What the lever of a hand-operated log lifter must do:
- Fit a steel socket, open at both ends. Its bore tapers from 32 mm at the nose (the datum) to 52 mm at the mouth, 285 mm behind. It must stay tight through dry and wet seasons.
- Take a 4.5 x 25 mm wood screw through a hole in the socket's side, 238 mm from the nose.
- Put the user's hands at least 1.05 m behind the nose. The carton allows 1300 mm in all.
- Bear a 500 N pull at its far end, square to its length.
- Rest that end on the ground while the log is up.
- Suit bare or gloved hands in frost, and survive nights in the rain.
- Weigh under 2 kg.
- 4,000 a year.

Ash is light, tough and not cold to hold. The handle is 1180 mm long, which leaves room for padding in the carton. A 500 N pull at 1160 mm bends it with 437 Nm at the socket's mouth. On 52 mm this gives 32 MPa, about a third of the breaking stress.

It starts as a 53 mm dowel. Taper, grip and knob are shaped half at a time, and the barrel and the knob's largest diameter keep the dowel's size. Then it is sanded and varnished.

The taper follows the bore with 0.08 mm of squeeze and is driven in at 6% moisture. In use the ash swells an estimated 0.5 to 0.8 mm tighter.

From 620 mm on, where bending has dropped, it slims to 46 mm for the hands. The 53 mm knob behind keeps them from sliding off, and its edge is rounded to 20 mm for lying on soil. The 3.2 mm pilot is drilled last, through the socket's own hole, so the two always line up.

CAD program (FreeCAD, mm):

```python
"""Handle."""

import math

import FreeCAD as App
import Part
from FreeCAD import Vector

SOCKET_L, NOSE_D, MOUTH_D, SOCKET_T = 285, 36, 56, 2
TAPER = math.atan((MOUTH_D - NOSE_D) / 2 / SOCKET_L)
SCREW_AT = 238
HANDLE_L, HANDLE_D, SLIM_AT = 1180, 53, 620
NECK_D, NECK_AT, KNOB_AT, KNOB_R, BLEND_R = 46, 1090, 1115, 20, 80
CENTRE_D, CENTRE_DEPTH = 3, 4  # centre hole in the end grain
DRIVE_FIT = 0.08  # at 6% moisture; at the 12% of its use the ash has swollen 0.5 to 0.8 tighter
PILOT_D, PILOT_DEPTH = 3.2, 27  # drilled through the socket's hole once the handle is home


def socket_r(at):
    return NOSE_D / 2 + at * math.tan(TAPER)


def corner_arc(before, corner, after, radius):
    """Arc that rounds the corner between two straight lines."""
    u = (before - corner).normalize()
    v = (after - corner).normalize()
    half = u.getAngle(v) / 2
    reach = radius / math.tan(half)
    middle = corner + (u + v).normalize() * (radius / math.sin(half) - radius)
    return Part.Arc(corner + u * reach, middle, corner + v * reach)


def handle_profile():
    """Taper for the socket, barrel, slimming grip and knob; X is the radius."""
    nose_r, barrel_r = (NOSE_D + DRIVE_FIT) / 2 - SOCKET_T, HANDLE_D / 2
    nose = Vector(nose_r, 0, 0)
    barrel = Vector(barrel_r, (barrel_r - nose_r) / math.tan(TAPER), 0)
    slim = Vector(barrel_r, SLIM_AT, 0)
    neck = Vector(NECK_D / 2, NECK_AT, 0)
    knob = Vector(barrel_r, KNOB_AT, 0)
    end = Vector(barrel_r, HANDLE_L, 0)
    end_centre = Vector(0, HANDLE_L, 0)

    neck_arc = corner_arc(slim, neck, knob, BLEND_R)
    knob_arc = corner_arc(neck, knob, end, BLEND_R)
    end_arc = corner_arc(knob, end, end_centre, KNOB_R)
    chamfer_end = nose + (barrel - nose).normalize()

    outline = Part.makePolygon([
        end_arc.EndPoint, end_centre, Vector(0, 0, 0), Vector(nose_r - 1, 0, 0),
        chamfer_end, barrel, slim, neck_arc.StartPoint,
    ])
    return Part.Face(Part.Wire([
        outline,
        neck_arc.toShape(),
        Part.LineSegment(neck_arc.EndPoint, knob_arc.StartPoint).toShape(),
        knob_arc.toShape(),
        Part.LineSegment(knob_arc.EndPoint, end_arc.StartPoint).toShape(),
        end_arc.toShape(),
    ]))


pilot = Part.makeCylinder(
    PILOT_D / 2, PILOT_DEPTH + 1,
    Vector(socket_r(SCREW_AT) - SOCKET_T - PILOT_DEPTH, SCREW_AT, 0), Vector(1, 0, 0),
)
centre = Part.makeCylinder(CENTRE_D / 2, CENTRE_DEPTH, Vector(0, 0, 0), Vector(0, 1, 0))

handle = handle_profile().revolve(Vector(0, 0, 0), Vector(0, 1, 0), 360).cut(pilot).cut(centre)

result = handle
Part.show(result)
```
